- Air hoses and a sensor cable run through the hollow wrist of a robot and turn with its tool flange. The part grips them at the flange end, so that they twist along their free length and don't chafe.
- Pocket: a split plastic shell, 74 mm bore and 24 mm long, centred on the flange's axis (the datum). Four alike pieces, stacked, fill it.
- Two keys in the shell, 6 mm wide, reach 3 mm into the bore on opposite sides.
- Lines: two hoses of 8 mm and one cable of 5.3 mm. Buyers add their own, so leave at least four spare ways for 8 mm lines and one for a line of up to 16 mm.
- The lines are threaded through before their fittings go on.
- Oil mist; ±200° of turning, all day.
- 1,200 a year.

The part must hold hoses softly, stand oil and not spin in its shell. NBR rubber is soft and stands oil, but the hold depends on the size of the holes. Two notches, 6 mm wide and 3 mm deep at the rim, fit over the shell's keys and do the third.

Each ring is 74 mm across and 6 mm thick, so four fill the 24 mm pocket. Thin rings suit the process: a steel-rule die cuts outline, notches and holes from rubber strip in one stroke, and 6 mm cuts with straighter walls than a 24 mm block would. At 1,200 a year the simple die is enough, and no mould is needed.

Eight holes lie on a 50 mm circle: one of 5 mm for the cable and seven of 7.5 mm for 8 mm lines. Three are used, which leaves five spare. Each hole is smaller than its line, by 0.3 mm for the cable and 0.5 mm for a hose, so the rubber grips them. In 8 mm holes the 5.3 mm cable would have 2.7 mm of play, so it could turn and chafe, and the 8 mm hoses would get no squeeze from hole or shell. The rings are stacked with their 5 mm holes in line. A 16 mm hole in the middle takes a larger line. At least 8.2 mm of rubber remains between the holes and the rim, and 11.6 mm between neighbours. No slits are needed, as the lines are threaded in.

CAD program (build123d, mm):

```python
"""Bushing ring."""

import math
from build123d import *

RUBBER_T = 6


def cos(angle):
    return math.cos(math.radians(angle))


def sin(angle):
    return math.sin(math.radians(angle))


def polar(radius, angle):
    return radius * cos(angle), radius * sin(angle)


def circle(radius, count, start=0.0):
    return [polar(radius, start + 360 * k / count) for k in range(count)]


with BuildPart() as ring:
    with BuildSketch():
        Circle(37)
        with Locations(*circle(25, 8, 22.5)[1:]):
            Circle(3.75, mode=Mode.SUBTRACT)  # grips an 8 mm line
        with Locations(polar(25, 22.5)):
            Circle(2.5, mode=Mode.SUBTRACT)  # grips the 5.3 mm cable
        with Locations((0, 36), (0, -36)):
            Rectangle(6, 4, mode=Mode.SUBTRACT)
        Circle(8, mode=Mode.SUBTRACT)
    extrude(amount=RUBBER_T)

result = ring.part
```
